Behind the drive motor of a stand-on tractor, a panel closes the tower toward the driver and carries the electronics. Heights are from the floor, depths from the nose. It stands on a wall 355 mm high whose rear face is 410 mm back, 390 mm wide. Side panels end 345 mm back; they are upright to 611 mm and lean inward 7.7° above. A cap slopes down over the top from 1020 mm high, 329 mm back, to 932 mm high, 461 mm back, and is held by two M6 screws in each flank, 368 and 432 mm back, 973 and 930 mm high. An electronics plate of 5 kg needs four M6 fixings; its tapped holes lie 200 mm apart at 635 mm high and 260 mm apart at 886 mm. Inside each flank a bracket pulls or pushes fore and aft with up to 420 N, 862 mm high. Humid air; 60 a year.

The bracket forces decide the form: they run fore and aft, so each flank should be a wall lying in that direction. I fold the panel from 3 mm S235 as a shallow channel. Its flanks are 64 mm deep at the foot and about 111 mm at the level of the back's top edge, and take the 420 N in their own plane.

The back is upright to 611 mm, then leans 8.5° rearward to meet the cap. The flanks lean inward above the same line, so they cannot fold in one piece with the lower ones. They bend off the upper back, and the short seam at the crease is welded.

Four 8 mm holes take M6 weld nuts for the cap, since nobody can hold a nut inside once it is on. Four 6.6 mm holes pass the electronics plate's screws from the driver's side. Powder coat follows welding.

The model, in build123d:

```python
"""Tower back."""

import math
from build123d import *

X, Y, Z = Vector(1, 0, 0), Vector(0, 1, 0), Vector(0, 0, 1)
SIDES = (1, -1)  # left, right
SHEET = 3
CLEAR = {3: 3.4, 4: 4.5, 5: 5.5, 6: 6.6, 8: 9, 10: 11, 12: 13.5}  # clearance holes
TOWER_X, TOWER_Y = 195, 410
SKIRT_Z = 355
CREASE_Z = 611
CAP_Z = 1020
FLANK_LEAN, BACK_LEAN = 0.135, 0.15  # slopes above the crease
SEAM_Y = 346
DASH_Y = 329
DASH_Z = 932
CAP_SCREW_Y, CAP_SCREW_DROP = (368, 432), 21
MOUNT_SCREWS = [(s * x, v) for s in SIDES for x, v in ((100, 24), (130, 278))]
WELD_NUT = {5: (9, 4, 7), 6: (10, 5, 8), 8: (14, 6.5, 10.5)}  # DIN 929: flats, height, hole in the sheet


def spot(at, way=Z, x=None):
    """The place at a point whose z axis points that way."""
    return Location(Plane(origin=Vector(at), x_dir=x, z_dir=Vector(way)))


def both_sides(half):
    """A symmetric outline from its left half."""
    return [*half, *((-p[0], *p[1:]) for p in reversed(half))]


def handed(points, side):
    return [(side * p[0], *p[1:]) for p in points]


def pierce(places, d, depth):
    """Holes that go in at each place, against its z axis."""
    with Locations(*places):
        Cylinder(d / 2, depth, align=(Align.CENTER, Align.CENTER, Align.MAX), mode=Mode.SUBTRACT)


def folded(thick, outward, *outlines, radius=None, gap=0.2, relief=0):  # seams are welded shut and ground flush, but drawn open
    """Sheet metal from its panels' outlines on the outer mould line; the first panel faces outward.
    Each further panel is a flange on the first earlier one that shares an edge; other shared edges are seams.
    relief: how far a bend stops short where it meets another."""
    radius = radius or thick
    panels = [[Vector(p) for p in outline] for outline in outlines]
    edges = lambda panel: list(zip(panel, panel[1:] + panel[:1]))
    normal = lambda panel: sum((a.cross(b) for a, b in edges(panel)), Vector()).normalized()

    def shared(one, other):
        for i, (a, b) in enumerate(edges(one)):
            way = (b - a).normalized()
            for j, (c, d) in enumerate(edges(other)):
                low, high = sorted(((c - a).dot(way), (d - a).dot(way)))
                if all((p - a).cross(way).length < 0.01 for p in (c, d)) and min(high, (b - a).length) - max(low, 0) > 1:
                    return i, j, (d - c).dot(way) > 0

    if normal(panels[0]).dot(Vector(outward)) < 0:
        panels[0].reverse()
    setback, bends = [[0] * len(panel) for panel in panels], []
    for k in range(1, len(panels)):
        neighbours = [n for n in range(k) if shared(panels[n], panels[k])]
        if shared(panels[neighbours[0]], panels[k])[2]:
            panels[k].reverse()
        for n in neighbours:
            i, j, _ = shared(panels[n], panels[k])
            up, turned_up = normal(panels[n]), normal(panels[k])
            a, b = edges(panels[n])[i]
            convex, angle = up.cross(turned_up).dot(b - a) > 0, up.get_angle(turned_up)
            slope = math.tan(math.radians(angle) / 2)
            setback[n][i] = setback[k][j] = (radius + thick * convex) * slope if n == neighbours[0] else thick * convex * slope + gap
            if n == neighbours[0]:
                bends.append((n, i, k, j, up, up.cross(turned_up).normalized(), angle, convex))
    flats, solids = [], []
    for panel, back in zip(panels, setback):
        up = normal(panel)
        inward = [up.cross((b - a).normalized()) for a, b in edges(panel)]
        cosines = [inward[i - 1].dot(inward[i]) for i in range(len(panel))]
        flats.append([p + (inward[i - 1] * (back[i - 1] - back[i] * c) + inward[i] * (back[i] - back[i - 1] * c)) / (1 - c * c) for i, (p, c) in enumerate(zip(panel, cosines))])
        solids.append(Solid.extrude(Face(Wire.make_polygon(flats[-1])), up * -thick))
    for n, i, k, j, up, way, angle, convex in bends:
        start = flats[n][i]
        ends = sorted((p - start).dot(way) for p in (*edges(flats[n])[i], *edges(flats[k])[j]))
        met = [p for other in bends if other[:2] != (n, i) for p in edges(panels[other[2]])[other[3]]]
        short = [relief * any((p - q).length < 0.01 for q in met) for p in sorted(edges(panels[k])[j], key=way.dot)]
        a, b = start + way * (ends[1] + short[0]), start + way * (ends[2] - short[1])
        section = Face(Wire.make_polygon([a, b, b - up * thick, a - up * thick]))
        solids.append(Solid.revolve(section, angle, Axis(a + up * (-radius - thick if convex else radius), way)))
    return solids[0].fuse(*solids[1:], tol=1e-5).clean()


def flank(y, z, out=0):
    """A point on the tower's left flank, or so far outside it."""
    return (TOWER_X + out * math.hypot(1, FLANK_LEAN) - FLANK_LEAN * max(z - CREASE_Z, 0), y, z)


def tower_back_y(z, out=0):
    return TOWER_Y + out * math.hypot(1, BACK_LEAN) + BACK_LEAN * (z - CREASE_Z)


def dash_z(y):
    return CAP_Z + (DASH_Z - CAP_Z) * (y - DASH_Y) / (tower_back_y(DASH_Z, SHEET) - DASH_Y)


def on(plane, u, v, w=0, flip=False):
    """A place on a plane, square to it."""
    return plane.location * Location((u, v, w), (180 * flip, 0, 0))


TOWER_BACK = Plane((0, TOWER_Y, CREASE_Z), X, (0, -1, BACK_LEAN))  # the outer face, looking into the tower


def cap_screws(out=SHEET):
    return [spot(handed([flank(y, dash_z(y) - CAP_SCREW_DROP)], s)[0], (s, 0, FLANK_LEAN)) * Location((0, 0, out)) for s in SIDES for y in CAP_SCREW_Y]


top = DASH_Z - 6
lower = [flank(SEAM_Y, SKIRT_Z), flank(TOWER_Y, SKIRT_Z), flank(TOWER_Y, CREASE_Z), flank(SEAM_Y, CREASE_Z)]
upper = [lower[3], lower[2], flank(tower_back_y(top), top), flank(SEAM_Y, dash_z(SEAM_Y) - 9)]
with BuildPart() as back:
    add(folded(SHEET, Y, both_sides(lower[1:3]), both_sides(upper[1:3]), *(handed(p, s) for p in (lower, upper) for s in SIDES), gap=0.8))
    pierce(cap_screws(0), WELD_NUT[6][2], SHEET)
    pierce([on(TOWER_BACK, u, v, flip=True) for u, v in MOUNT_SCREWS], CLEAR[6], SHEET)

result = back.part
```
